- Closes the gearbox of a robot's side brush and carries its motor. Datum: floor under the brush axis; x toward the motor (mm).
- Case rim at z 29.2: outside radius 16.8, inside 15.2, round centres x 0 and x 33.
- 2.9 mm screws at (27, ±21.5) pass through cover and case into the chassis.
- Gear pin Ø2 at x 16.5, ending at z 29.9. Its gear has radius 14.4 and its top at z 28.5.
- Output gear on the brush axis: radius 14.4, top at z 24.6. It may lift 0.3.
- Motor above, axis x 33: Ø32, boss Ø6.4, M2.5 threads at y ±8.5. Screws M2.5 × 4, heads 5 × 2.1, must enter it by at least 2.5.
- Motor 44 g; reaction 4 mN·m at a stall.
- Fine dust outside.
- Same part on both sides of the robot: 100,000 a year.

Loads are tiny, so a flat ABS moulding 1.8 mm thick is enough. It is symmetrical about the line from brush to motor, and therefore fits both sides.

A lip 1.1 mm wide drops 1.2 mm into the case and centres the cover with 0.1 mm of play. It stands only round the two ends. Along the middle the large gear would rub on it.

The pin ends in a blind 2.05 mm hole, so it cannot climb out. A small boss round it stops 0.2 mm above the gear. A 3 mm post at x −6 reaches down to z 24.9 and lets the output gear lift by only 0.3 mm.

At the motor the screw heads lie in a recess that leaves 1.4 mm of plastic. The 4 mm screws then enter the motor by 2.6 mm. Through the full 1.8 mm they would enter by only 2.2. The motor's boss sits in a 6.5 mm hole and sets the gear distance.

CAD program (CadQuery, mm):

```python
"""Side gear cover."""

import math
import cadquery as cq

THIN = 1.8  # gear cases, housings and lids
DRAFT = 0.6
CLEAR = 3.2
SIDES = (-1, 1)  # signs of y for the motor's two screws
GEAR_PIN = 2
MOTOR_WEB = 1.4
SIDE_MOTOR = dict(d=32, length=19.5, boss=6.4, screws=8.5, shaft=2)  # size 500
SIDE_MODULE = 0.5
SIDE_TEETH = (10, 56, 10, 56)
SIDE_STAGE = SIDE_MODULE * (SIDE_TEETH[0] + SIDE_TEETH[1]) / 2
SIDE_CASE_R = 16.8
SIDE_CASE_Z = (19, 29.2)
SIDE_EARS = ((27, -21.5), (27, 21.5))
SIDE_GEAR_TOP = 24.6


def level(z0):
    return cq.Workplane("XY", origin=(0, 0, z0))


def side_plan(z0, wall=0):
    r = SIDE_CASE_R - wall
    return level(z0).center(SIDE_STAGE, 0).slot2D(2 * SIDE_STAGE + 2 * r, 2 * r)


def side_ears(z0):
    (x, y0), (_, y1) = SIDE_EARS
    return level(z0).center(x, (y0 + y1) / 2).slot2D(y1 - y0 + 7.6, 7.6, 90)


z = SIDE_CASE_Z[1]
cover = side_plan(z).extrude(THIN).union(side_ears(z).extrude(THIN))

rim = (
    side_plan(z - 1.2, 1.7)
    .extrude(1.2)
    .cut(side_plan(z - 1.2, 2.8).extrude(1.2))
    .cut(level(z - 1.2).center(SIDE_STAGE, 0).rect(2 * SIDE_STAGE - 4, 40).extrude(1.2))
)
cover = cover.union(rim)
cover = cover.union(level(z - 0.5).center(SIDE_STAGE, 0).circle(4.4 / 2).extrude(0.5))

# keeps the output gear down
reach = z - (SIDE_GEAR_TOP + 0.3)
keeper = cq.Solid.makeCone(
    3 / 2,
    3 / 2 - reach * math.tan(math.radians(DRAFT)),
    reach,
    cq.Vector(-6, 0, z),
    cq.Vector(0, 0, -1),
)
cover = cover.union(cq.Workplane(obj=keeper))

cover = cover.cut(level(z - 1).center(SIDE_STAGE, 0).circle((GEAR_PIN + 0.05) / 2).extrude(1.8))
cover = cover.cut(level(z).pushPoints(SIDE_EARS).circle(CLEAR / 2).extrude(THIN))

# The heads lie in a recess, so that the screws enter the motor by their diameter and no further than it allows.
motor = level(z).center(2 * SIDE_STAGE, 0)
screws = [(0, s * SIDE_MOTOR["screws"]) for s in SIDES]
cover = (
    cover.cut(motor.slot2D(2 * SIDE_MOTOR["screws"] + 5.3, 5.3, 90).extrude(THIN - MOTOR_WEB))
    .cut(motor.circle((SIDE_MOTOR["boss"] + 0.1) / 2).extrude(THIN))
    .cut(motor.pushPoints(screws).circle(2.8 / 2).extrude(THIN))
)

result = cover
```
